The keel is the stiff core of a prosthetic foot for a 60 kg wearer. Datum: floor under the leg's axis; x to the toe, z up.

- Ankle: a soft block 29.9 mm thick along x and 40 wide, centred on the axis, from z 46 to 70.7. Four M5 screws cross it along x at (y, z) = (0, 62.5), (0, 51.9), (±8.7, 57.2).
- The leg's collar, 45 × 46.1 mm, hangs above with its flat end at z 71. The keel stops its tilt at 5 to 6 degrees each way; a full step reaches 8.
- Soft foot shell: room from x −37.3 to 101.8, between side bosses 41.5 mm apart at the heel and 59.5 at the ball. Supports below at z 10.5 (x 0.5), 11 (x 25.7), 8.8 (x 49) and 8.2 (x 74). Under the ball the room's floor is at z 3.4 (x 57) to 3 (x 67). Ribs above, 6 mm wide, reach down to z 28.4 (x −21.2 and 3.3), 31 (x 26) and 14 (x 65.3). At the heel a rib with its underside at z 14.8 runs from the back wall forward to x −26.6. At x −22.5 the support is at z 7.7 and must be free to rise 2 mm.
- An M3 screw crosses at x −13.3, z 21.5.
- Load: 720 N upward at x 67; the collar presses with up to 2.9 kN.
- Damp, sandy use. 50 a year.

Bending decides this piece. At the front of the ankle the moment is 720 N × 52 mm = 37 N m. I mill it from glass-filled nylon plate, first in plan, then from each flank and from the front, which needs no mould for 50 pieces.

Two 3 mm plates, 30 mm apart, hold the block. Their inner edges end at z 69.6, so the collar meets them after atan(1.4 / 15) = 5.3 degrees. Their tops slope 8 degrees, so a full step lays the collar flat instead of on an edge.

Between the plates the beam is 17.6 mm deep and 41.5 wide. A 9 mm high pocket in each flank leaves an 8 mm web and takes material from the neutral line, where it does little. The modulus is still 1.9 cm³, and the stress about 20 MPa.

The underside rests on the shell's supports but stays just over 2 mm clear at the heel. Forward, the keel widens to 59.5 mm and thins toward the toe, so that it springs.

The model, in CadQuery:

```python
"""Keel."""

import math
import cadquery as cq

LEAD_IN = 0.8
SOLE, INSTEP, HEEL = 270, 90, 180
FOOT_SCREWS = [(26, 34, 50, INSTEP), (3.3, 31.4, 50, INSTEP), (-21.2, 31.4, 50, INSTEP), (-29.6, 17.8, 50, HEEL), (-13.3, 21.5, 50, None),
               (-22.5, 4.7, 50, SOLE), (0.5, 7.5, 50, SOLE), (25.7, 8, 60, SOLE), (49, 5.8, 65, SOLE), (74, 5.2, 65, SOLE), (65.3, 17, 65, INSTEP)]
FOOT_HOLE = 3.3
PLATE_T = 3
PLATE_W = 41.5
PLATE_TOP = 69.6
PLATE_R = 5
PLATE_EDGE = 0.2
PLATE_GAP = 30
PLATE_X = PLATE_GAP / 2 + PLATE_T
PLATE_LEAN = 8  # the plates' tops slope outward by the ankle's tilt under a full step, so that the collar then lies flat on them
KEEL_HEEL, KEEL_TOE, KEEL_W, KEEL_SADDLE, KEEL_FILLET = -37, 101.5, 59.5, 28.4, 4.5
KEEL_UNDER = [(KEEL_HEEL, 9.8, 0), (30, 11.1, 40), (50.2, 8.9, 5), (56.7, 3.5, 4), (66.5, 3, 4), (72.8, 8.3, 5), (KEEL_TOE, 11, 0)]
KEEL_INSTEP = [(KEEL_TOE, 13.3, 0), (72, 15.8, 6), (65, 13.6, 6), (28, 31, 10), (PLATE_X, 31, KEEL_FILLET)]
KEEL_BACK = [(-PLATE_X, 25, 8), (-25.5, 14.5, KEEL_FILLET), (KEEL_HEEL, 14.5, 0)]
KEEL_PLAN = [(KEEL_HEEL, 2, 0), (-31, PLATE_W / 2, 13), (33, PLATE_W / 2, 20), (60, KEEL_W / 2, 20), (90, KEEL_W / 2, 20), (KEEL_TOE, 2, 0)]
KEEL_POCKET_X, KEEL_POCKET_Z, KEEL_POCKET_W, KEEL_WEB = (-8.5, 39), 19.7, 9, 8  # a pocket in each flank, on the neutral line
DIAMOND_Z, DIAMOND_Y, DIAMOND_RISE = 57.2, 8.7, 5.3
ANKLE_HOLES = [(0, DIAMOND_Z + DIAMOND_RISE), (0, DIAMOND_Z - DIAMOND_RISE), (-DIAMOND_Y, DIAMOND_Z), (DIAMOND_Y, DIAMOND_Z)]
M5_HOLE = 5.3
INNER_Z = 71


def rounded_outline(corners):
    """A polygon through corners (x, y, radius)."""
    points = [corner[:2] for corner in corners]
    outline = cq.Sketch().polygon([*points, points[0]])
    for x, y, radius in corners:
        if radius:
            outline = outline.vertices(cq.selectors.NearestToPointSelector((x, y, 0))).fillet(radius).reset()
    return outline


PLATE_EDGE_Z = PLATE_TOP - PLATE_T * math.tan(math.radians(PLATE_LEAN))
KEEL_HOLES = [(x, z) for x, z, _, side in FOOT_SCREWS if not side]


def keel_side():
    front = [(PLATE_X, PLATE_EDGE_Z, 0), (PLATE_GAP / 2, PLATE_TOP, 0), (PLATE_GAP / 2, KEEL_SADDLE, KEEL_FILLET)]
    return rounded_outline([*KEEL_UNDER, *KEEL_INSTEP, *front, *((-x, z, r) for x, z, r in front[::-1]), *KEEL_BACK])


def keel_plan():
    return rounded_outline([*((x, -y, r) for x, y, r in KEEL_PLAN), *KEEL_PLAN[::-1]])


def keel_pocket(way):
    return (
        cq.Workplane("XZ")
        .workplane(offset=way * KEEL_WEB / 2)
        .center(sum(KEEL_POCKET_X) / 2, KEEL_POCKET_Z)
        .slot2D(KEEL_POCKET_X[1] - KEEL_POCKET_X[0], KEEL_POCKET_W)
        .extrude(way * KEEL_W / 2)
    )


keel = (
    cq.Workplane("XZ")
    .placeSketch(keel_side())
    .extrude(KEEL_W, both=True)
    .intersect(cq.Workplane("XY").placeSketch(keel_plan()).extrude(INNER_Z))
)
keel = keel.edges().filter(lambda e: PLATE_EDGE_Z + 0.01 < e.Center().z < PLATE_TOP - 0.01).fillet(PLATE_R)
keel = (
    keel.edges()
    .filter(lambda e: abs(abs(e.Center().x) - PLATE_X) < 0.01 and e.Center().z > PLATE_TOP - PLATE_R)
    .fillet(PLATE_EDGE)
)
for way in (1, -1):
    keel = keel.cut(keel_pocket(way))
keel = keel.cut(cq.Workplane("YZ").pushPoints(ANKLE_HOLES).circle(M5_HOLE / 2).extrude(2 * PLATE_X, both=True))
for s in (1, -1):
    flank = cq.Plane(origin=(0, -s * PLATE_W / 2, 0), xDir=(s, 0, 0), normal=(0, -s, 0))
    keel = (
        keel.copyWorkplane(cq.Workplane(flank))
        .pushPoints([(s * x, z) for x, z in KEEL_HOLES])
        .cskHole(FOOT_HOLE, FOOT_HOLE + 2 * LEAD_IN, 90, depth=PLATE_W / 2 + 1)
    )

result = keel
```
